This is the lower half of the housing round a robot's screen-tilting drive. Datum: the tilt axis at mid width; x forward, y left, z up.

- Upper half: meets yours at z 0. Half widths there are 36 at x 0, 35 at −24, 32 at −56 and about 22 at the rear end, −80. Its wall is 2.2 thick. Two posts for 2.9 × 13 screws stand at (−69, ±12.5).
- Pole: a 24 × 46 tube with bevelled corners, axis at x −35, ends at z −50. A 19.6 × 42.4 metal block continues up from it to z −21.
- Steel bracket: underside at z −21, with a hole for a 2.2 screw from above at (−51.5, −15.5).
- Drum: radius 33.3, 62.6 wide, turns on the axis. Its rims are bevelled from radius 32.9 at y ±19.5 to 19.4 at the ends, and it is open at the rear, from 102° either side of the neck's middle. Its 37 mm neck points forward and swings from 30° up to 23° down.

All in mm. The housing carries no load but handling. It's in full view; 2,000 a year.

It is a cover in plain sight, so I mould it in ABS with a 2.2 mm wall to match the upper half. The nose is round about the tilt axis and leaves 1 mm over the drum; in front it is cut away for the neck.

The joint to the pole shows most. A collar with the tube's own outline starts at the tube's end, runs straight for 11 mm and then flares by 2.8 mm into the body, so the pole seems to grow into the housing. Its bore slips over the metal block, and the mould's core passes through it, which avoids a slide.

Two tongues rise 3 mm past the seam inside the upper half's walls and line the halves up. The two screws go in from below through 6 mm wells, and their heads sit 2.2 mm under the seam, out of sight. A 5 mm post meets the bracket's underside and takes the 2.2 mm screw, so the shell stays put while the upper half is off.

CAD program (build123d, mm):

```python
"""Pod bottom. Built seam down like the top, and turned over about x in the product."""

import math
from functools import cache
from build123d import *

TILT_AHEAD, TILT_UP = 35, 445  # the tilt axis: ahead of the tube's axis, and along it from the same zero as TUBE_TO
TUBE = [(-12, 17), (-9, 23), (7, 23), (12, 11)]
TUBE_BORE = [(-10.5, 16.6), (-8.1, 21.5), (6, 21.5), (9.7, 12.6)]
TUBE_TO = 395
LAND_SIZED = 0.2
SPIGOT_PLAY = 0.05
POD_WALL = 2.2
POD_ROWS = [(-84, 20, 5, 11, 10), (-56, 32, 16, 18, 30), (-24, 35, 19.5, 20, 35), (0, 36, 21, 21, 36.5)]
POD_REAR, POD_MOUTH, POD_LIP = -80, 23, (8, 39)
POD_SCREW, POD_ANCHOR = (-69, 12.5), (-51.5, -15.5)
SPIGOT_TOP = -21
COLLAR_BLEND = (39, 28, 2.8)  # where the collar flares into the pod: from, to, width
PILOT = {2.2: 1.7, 2.9: 2.3, 3.5: 2.8}
SIDES = (1, -1)


def tan(degrees):
    return math.tan(math.radians(degrees))


def paired(points):
    """Each point and its mirror image in y."""
    return [(p[0], s * p[1], *p[2:]) for p in points for s in SIDES]


def whole(half):
    """A closed outline from its left half."""
    return [*half, *[(x, -y) for x, y in reversed(half) if y]]


def inset(points, by):
    """The polygon with every side moved inward."""
    corners = [Vector(p) for p in points]
    ring = list(zip(corners[-1:] + corners[:-1], corners, corners[1:] + corners[:1]))
    turn = math.copysign(90, sum(a.cross(b).Z for a, b, _ in ring))
    moved = []
    for a, b, c in ring:
        m, n = ((q - p).normalized().rotate(Axis.Z, turn) for p, q in ((a, b), (b, c)))
        moved.append(b + (m + n) * (by / (1 + m.dot(n))))
    return [(p.X, p.Y) for p in moved]


def outline(points, plane=Plane.XY, radius=0):
    """A polygon face on the plane, with rounded corners."""
    clockwise = sum(Vector(a).cross(Vector(b)).Z for a, b in zip(points, [*points[1:], points[0]])) < 0
    with BuildSketch(plane) as sketch:
        Polygon(*(points[::-1] if clockwise else points), align=None)
        if radius:
            fillet(sketch.vertices(), radius)
    return sketch.sketch.face()


def level(z):
    return Plane.XY.offset(z)


def oblong(x0, x1, y0, y1):
    return [(x0, y0), (x1, y0), (x1, y1), (x0, y1)]


def lofted(faces, ruled=True):
    return Solid.make_loft([face.outer_wire() for face in faces], ruled)


def drafted(points, z0, z1, draft=1, radius=0):
    """A prism that has this outline at z0 and narrows toward z1."""
    shrink = abs(z1 - z0) * tan(draft)
    return lofted([outline(points, level(z0), radius), outline(inset(points, shrink), level(z1), radius)])


def across(profile, y0=-160, y1=160):
    """A side profile (x, z), or a face on the XZ plane, extruded from y0 to y1."""
    face = profile if isinstance(profile, Face) else outline(profile, Plane.XZ)
    return Solid.extrude(face.translate((0, y0, 0)), (0, y1 - y0, 0))


def peg(x, y, z0, z1, d, draft=0):
    """A round boss or hole of diameter d at z0 that widens toward z1 by the draft."""
    plane, height = Plane((x, y, z0), z_dir=(0, 0, z1 - z0)), abs(z1 - z0)
    return Solid.make_cone(d / 2, d / 2 + height * tan(draft), height, plane) if draft else Solid.make_cylinder(d / 2, height, plane)


def pod_section(row, depth):
    x, wide, cheek, flat, high = row
    half = [(wide, 0), (wide - cheek * tan(4), cheek), (flat, high)]
    points = inset(half + [(-y, z) for y, z in half[::-1]], depth)
    points[0], points[-1] = (wide - depth, 0), (depth - wide, 0)
    with BuildSketch(Plane.YZ.offset(x)) as section:
        add(outline(points))
        fillet(section.vertices().filter_by(lambda v: v.Y > 1), 5 - depth)
    return section.sketch.face()


@cache
def pod_skin(depth=0):
    """Either half of the pod, seam down: a faceted tail, and a nose that is round about the tilt axis."""
    with BuildPart() as body:
        add(lofted([pod_section(row, depth) for row in POD_ROWS]))
        add(Solid.revolve(pod_section(POD_ROWS[-1], depth), 90, Axis.Y))
        split(bisect_by=Plane((POD_REAR + depth, 0, 0), z_dir=(1, 0, -tan(7))))
    return body.part


def pod_mouth():
    x, z = POD_LIP
    with BuildSketch(Plane.XZ) as mouth:
        with BuildLine():
            hem = Line((POD_MOUTH, 0), (POD_MOUTH - 6 * tan(4), 6))
            TangentArc(hem @ 1, (x, z), tangent=hem % 1)
            Polyline((x, z), (45, z), (45, -z), hem @ 0)
        make_face()
    return across(mouth.sketch.face(), -45, 45)


def pod_shell(screw_post, outside=None):
    """A half shell lying on its seam."""
    with BuildPart() as room:
        add(pod_skin(POD_WALL))
        add([peg(px, py, 0, 30, screw_post, 1) for px, py in paired([POD_SCREW])], mode=Mode.SUBTRACT)
    with BuildPart() as shell:
        add(pod_skin())
        if outside:
            add(outside)
        add(room.part, mode=Mode.SUBTRACT)
        add(pod_mouth(), mode=Mode.SUBTRACT)
    return shell.part


def pod_screw_wells():
    return [peg(x, y, POD_WALL, 40, 6, 1) for x, y in paired([POD_SCREW])]


def pod_collar(points, radius, flare):
    """The collar over the spigot, or its bore: drafted, then flaring into the pod."""
    collar, (start, stop, _) = TILT_UP - TUBE_TO, COLLAR_BLEND
    rows = [(collar, 0), (start, 0), (stop, flare), (20, flare)]
    return Pos(-TILT_AHEAD, 0, 0) * lofted([outline(inset(points, -more - (collar - z) * tan(1)), level(z), radius + more) for z, more in rows])


flare, (x, y) = COLLAR_BLEND[2], POD_ANCHOR
lip_x, lip_y = POD_ROWS[2][0], POD_ROWS[2][1] - POD_WALL
with BuildPart() as bottom:
    add(pod_shell(9, pod_collar(whole(TUBE), 2.5, flare)))
    add(peg(x, -y, -SPIGOT_TOP, 28.8, 5, 1))
    add(pod_collar(inset(whole(TUBE_BORE), LAND_SIZED - SPIGOT_PLAY), 1, flare / 2), mode=Mode.SUBTRACT)
    for s in SIDES:  # tongues that locate the top
        add(drafted(oblong(lip_x, lip_x + 4, s * (lip_y - 1.7), s * (lip_y - 0.4)), -3, 0, -3))
        add(lofted([outline(oblong(lip_x - more, lip_x + 4 + more, s * (lip_y - 1.9 - lean), s * (lip_y + 0.8 - 2 * lean)), level(z))
            for z, more, lean in ((0, 0.2, 0), (21, 0.5, 0.8))]))
    add(pod_screw_wells(), mode=Mode.SUBTRACT)
    add([peg(px, py, 0, 3, 3.2) for px, py in paired([POD_SCREW])], mode=Mode.SUBTRACT)
    add(peg(x, -y, -SPIGOT_TOP, 27.5, PILOT[2.2]), mode=Mode.SUBTRACT)

result = bottom.part
```
